Seven nested can electrodes hang from this part and slide with it inside a vacuum capacitor. Take the face against which the cans sit as datum, with the cans below it.

- The cans have 84 mm centre holes and are 3.5 mm thick together. The largest is 142.5 mm outside. They must stay concentric, since the gaps to the other pole are 1.5 mm.
- A copper cup carries the whole set from the middle. Its neck is 80.94 mm across and reaches from 6 mm below the datum to 3 mm above it, with a shoulder at the lower end.
- The load is the cans' weight, about 0.6 kg, and 215 A rms passes from cup to cans.
- High vacuum, 30 kV peak to the other pole at test, furnace joining and a 450 °C bake.
- Make 1,000 a year.

With under 10 N to carry, this piece is shaped by its joints and by the electric field. It is oxygen-free copper, like the parts it is brazed to, so all of them expand together in the furnace.

A ring is cut from copper plate and turned all over, which brings the bore and the spigot true to each other. The 81 mm bore runs the full 9 mm and fits the cup's neck with 0.03 mm a side. The spigot, 83.94 mm across, stands 6 mm below the datum. That covers the 3.5 mm can stack and leaves length for a 1 mm lead-in radius.

The flange is 3 mm thick and 140 mm across, so it backs nearly the whole floor of the largest can without standing out beyond it. Its upper outer edge has a 2 mm radius, because a sharp corner there would concentrate the field.

The model, in CadQuery:

```python
"""Moving plate."""

import cadquery as cq

BRAZE_GAP = 0.06
CAN_HOLE = 84
SPIGOT_D = CAN_HOLE - BRAZE_GAP
SPIGOT_H = 6
SPIGOT_R = 1
MOVING_D, MOVING_T, MOVING_R = 140, 3, 2
CUP_NECK = 81

spigot = (
    cq.Workplane("XY")
    .circle(SPIGOT_D / 2)
    .extrude(-SPIGOT_H)
    .faces("<Z")
    .edges()
    .fillet(SPIGOT_R)
)

result = (
    cq.Workplane("XY")
    .circle(MOVING_D / 2)
    .extrude(MOVING_T)
    .faces(">Z")
    .edges()
    .fillet(MOVING_R)  # eases the field at the edge
    .union(spigot)
    .faces(">Z")
    .workplane(origin=(0, 0, MOVING_T))
    .hole(CUP_NECK)
)
```
